Each end of a three-cell AAA supply in a toy needs a contact that joins one cell to a soldered lead. There are two in each toy, so 200,000 a year.

Datum: the cell's axis, on the bay's end wall. z points to the cell and y toward the open door.
- The contact slides in toward −y, in a slot about 0.6 mm wide behind two lips. The lips cover x below −4 and above +4.3.
- There is room from x = −5.4 to +5.7.
- A groove in the end wall, 1.6 mm wide and 0.8 mm deep, is centred at x = −3.3 and ends at y = +4.1. It is there to stop the contact sliding out.
- The bay's floor lies from y = −5.3 to −7.0, with a 2.9 mm slot at x = 0. The lead is soldered behind it.
- One contact meets a cell's plus pole. The other carries a coil spring of 4.5 mm inside diameter.
- It carries 0.65 A.

At 200,000 a year a progressive die pays. The contact is stamped from 0.3 mm brass strip, which conducts, springs and solders well, and is nickel-plated.

The plate is 10.7 × 10.6 mm, so both side edges run behind the lips by 1 mm or more. A dimple in its middle stands 0.9 mm high. It is 2.6 mm across at the top, to touch a plus pole, and 4.4 mm at its foot, to centre the spring's 4.5 mm bore. One stamping therefore serves both ends.

A tongue is lanced beside the dimple at x = −3.3, 8 mm long and bent back 4.3 degrees, so its tip stands 0.6 mm behind the plate. It flattens on the way in, then springs into the groove and catches at its end.

A 2.6 mm tab passes through the floor's slot and reaches 3.1 mm behind it, with a 1.2 mm hole for the wire.

CAD program (build123d, mm):

```python
"""Battery terminal."""

import math
from build123d import *

CELL_Y = 14.1
STRIP = 0.3
DIMPLE = 0.9
DIMPLE_D = 2.6
CONTACT_HALF = 5.3
TAB_END = 4
CONTACT_WIDTH, CONTACT_CORNER, TAB_WIDTH, TAB_HOLE = 10.7, 0.6, 2.6, 1.2
BARB_WIDTH, BARB_LENGTH, BARB_RISE, BARB_OFF, KERF = 1.2, 8, 4.3, 3.3, 0.03  # a lanced tongue beside each dimple
TERMINAL_BARBS = (-BARB_OFF,)


def step(point, length, angle):
    return point[0] + length * math.cos(math.radians(angle)), point[1] + length * math.sin(math.radians(angle))


SIDE = Plane.YZ  # sketches in y and z, raised toward +x
length = CONTACT_WIDTH
dimples = (0,)
barbs = TERMINAL_BARBS
tab = True

with BuildPart() as strip:
    with BuildSketch():
        RectangleRounded(length, 2 * CONTACT_HALF, CONTACT_CORNER)
        if tab:
            with Locations((0, (TAB_END - CELL_Y) / 2)):
                RectangleRounded(TAB_WIDTH, CELL_Y - TAB_END, CONTACT_CORNER)
            with Locations((0, TAB_END - CELL_Y + TAB_WIDTH / 2)):
                Circle(TAB_HOLE / 2, mode=Mode.SUBTRACT)
    extrude(amount=STRIP)
    for z, mode in ((STRIP, Mode.ADD), (0, Mode.SUBTRACT)):
        with Locations(*((x, 0, z) for x in dimples)):
            Cone(DIMPLE_D / 2 + DIMPLE, DIMPLE_D / 2, DIMPLE, align=(Align.CENTER, Align.CENTER, Align.MIN), mode=mode)
    with Locations(*((x, 0, 0) for x in barbs)):
        Box(BARB_WIDTH, BARB_LENGTH, 1, mode=Mode.SUBTRACT)
    for x in barbs:
        with BuildSketch(SIDE.offset(x)):
            root, tip = -BARB_LENGTH / 2, step((-BARB_LENGTH / 2, 0), BARB_LENGTH - KERF, -BARB_RISE)
            Polygon((root, 0), tip, (tip[0], tip[1] + STRIP), (root, STRIP), align=None)
        extrude(amount=BARB_WIDTH / 2 - KERF, both=True)

result = strip.part
```
